- The lowest ring round a 20 kg reception robot. It hides the wheels and takes knocks from feet and door frames, at worst the robot's own bump at 1.2 m/s: 14 J.
- Datum: floor, robot's middle; x sideways, y rearward.
- Chassis plate: underside at 70 mm; 2.9 screws come down at (±211, 0), (±157, ±157), (±32, ±210).
- Body shell above: 3 mm wall, about 457 mm across, lower edge at 58.3 mm; it must be centred.
- Castors at (±96, ±158): forks sweep 66 mm diameter up to 54 mm high and taper inward above; wheels sweep 94 mm diameter, up to 50 mm high.
- Charging block: 90 × 20 × 25 mm, centred at y 218, top at 54.5 mm, open to the rear; 2.9 screws at x ±14 from above.
- Sensors look out beneath, in beams that reach up to 24 mm where they pass the ring: nothing below 24 mm.
- Footprint limit 520 × 520 mm. Indoor floors, wet mopping. 1,000 a year.

One closed ring with a flange, bosses and a locating lip is a moulding job, and 1,000 a year can carry the tool. I use ABS with a 4 mm wall because this piece takes the kicks; the 14 J bump is still to be tested.

The ring is a rounded square 460 mm across, from 26 to 58 mm above the floor. It leans 0.6 mm over that height, so it pulls upward off its core. A 4 mm flange turns inward at the top. From it, ten bosses of 6.5 mm rise to the chassis plate at 70 mm. A lip 3 mm high stands inside the body shell's edge and centres it to about 1 mm.

The flange is notched to 72 mm diameter round each castor, 3 mm clear of the fork. At the rear, a notch takes the charging block, which lies in a seat 0.5 mm deep. The notch's flanks lean 4 degrees, so that cavity and core can shut on each other there.

The model, in CadQuery:

```python
"""Bottom band."""

import math
import cadquery as cq

LEFT = 1
RIGHT = -1
SIDES = (LEFT, RIGHT)
FAR = 600  # longer than anything that a cut has to pass
DRAFT = 0.5  # degrees, on the bosses; the castors' notches have twice as much
SHUT_OFF = 4  # lean of the faces on which a mould's cavity shuts on its core
BOSS = 6.5
PILOT = 2.3
SCREW_WAY = 3.3
BAND_LOW, BAND_HIGH, BAND_HALF, BAND_FULL, BAND_WALL = 26, 58, 230, 2.35, 4
BAND_FLANGE, BAND_LIP, CASTOR_NOTCH = 206, (224.2, 222.2, 3), 72
BAND_SCREWS = [(211, 0), (-211, 0), *((i * x, k * y) for x, y in ((157, 157), (32, 210)) for i in SIDES for k in SIDES)]
DOCK_SIZE = (90, 20, 25)
DOCK_Y = 218
DOCK_SCREW_X = 14
DOCK_TOP = BAND_HIGH - BAND_WALL + 0.5  # the block lies in a shallow seat under the flange
CASTOR_X = 96
CASTOR_Y = 158
PLATE_Z = 70


def oval(half, full, z=0, spans=16):
    """Evenly spaced points round a whole superellipse; full says how full it is."""
    turns = [k * math.pi / 400 for k in range(401)]
    rise = [math.sin(t) ** (2 / full) if 0 < k < 400 else 0 for k, t in enumerate(turns)]
    fine = [cq.Vector(half * math.copysign(abs(math.cos(t)) ** (2 / full), math.cos(t)), half * r) for t, r in zip(turns, rise)]
    run = [0]
    for a, b in zip(fine, fine[1:]):
        run.append(run[-1] + (b - a).Length)
    top = []
    for k in range(spans):
        s = run[-1] * k / spans
        i = max(j for j in range(400) if run[j] <= s)
        top.append(fine[i] + (fine[i + 1] - fine[i]) * ((s - run[i]) / (run[i + 1] - run[i])))
    return [cq.Vector(s * p.x, s * p.y, z) for s in (1, -1) for p in top]


def closed_curve(points):
    return cq.Wire.assembleEdges([cq.Edge.makeSpline(points, periodic=True, parameters=list(range(len(points) + 1)))])


def tan(degrees):
    return math.tan(math.radians(degrees))


def peg(d, long, draft):
    """A round pin, pointing down, that is d across where it starts, and widens by its draft."""
    return cq.Solid.makeCone(d / 2, d / 2 + long * tan(draft), long, cq.Vector(0, 0, 0), cq.Vector(0, 0, -1))


def band_ring(low, high, z0, z1):
    """A drafted body with the band's outline, between two half widths."""
    return cq.Solid.makeLoft([closed_curve(oval(half, BAND_FULL, z)) for half, z in ((low, z0), (high, z1))], True)


def band_form(depth):
    return cq.Workplane(obj=band_ring(BAND_HALF - depth, BAND_HALF - depth - 0.6, BAND_LOW - depth / 4, BAND_HIGH - depth))


# The shell, rounded under its flange
band = (
    band_form(0)
    .cut(band_form(BAND_WALL).rotate((0, 0, 0), (0, 0, 1), 90))
    .edges(cq.selectors.NearestToPointSelector((0, 0, BAND_HIGH - BAND_WALL)))
    .fillet(BAND_WALL / 2)
)

outer, inner, high = BAND_LIP
lip = cq.Workplane(obj=band_ring(outer, outer - 0.2, BAND_HIGH - 1, BAND_HIGH + high)).cut(
    band_ring(inner, inner + 0.2, BAND_HIGH - 2, BAND_HIGH + high + 1)
)
band = band.union(lip)  # centres the base shell
band = band.cut(band_ring(BAND_FLANGE, BAND_FLANGE, BAND_LOW, PLATE_Z))

notch = peg(CASTOR_NOTCH, BAND_WALL, 2 * DRAFT)
band = band.cut(
    cq.Workplane("XY", origin=(0, 0, BAND_HIGH))
    .rarray(2 * CASTOR_X, 2 * CASTOR_Y, 2, 2)
    .eachpoint(lambda loc: notch.moved(loc))
)

# Screw bosses that run from their free ends into the flange, cored right down to it
boss_long = PLATE_Z - BAND_HIGH + 1
boss = peg(BOSS, boss_long, DRAFT).cut(peg(PILOT, boss_long, -DRAFT))
band = band.union(
    cq.Workplane("XY", origin=(0, 0, PLATE_Z))
    .pushPoints(BAND_SCREWS)
    .eachpoint(lambda loc: boss.moved(loc))
)

# The dock's notch and its screws
half, low = DOCK_SIZE[0] / 2 + 0.5, BAND_LOW - 1
foot = half + (DOCK_TOP - low) * tan(SHUT_OFF)
band = band.cut(
    cq.Workplane("XZ")
    .polyline([(foot, low), (half, DOCK_TOP), (-half, DOCK_TOP), (-foot, low)])
    .close()
    .extrude(-FAR)
)
band = band.cut(
    cq.Workplane("XY", origin=(0, DOCK_Y, BAND_HIGH))
    .pushPoints([(s * DOCK_SCREW_X, 0) for s in SIDES])
    .circle(SCREW_WAY / 2)
    .extrude(-BAND_WALL)
)

result = band
```
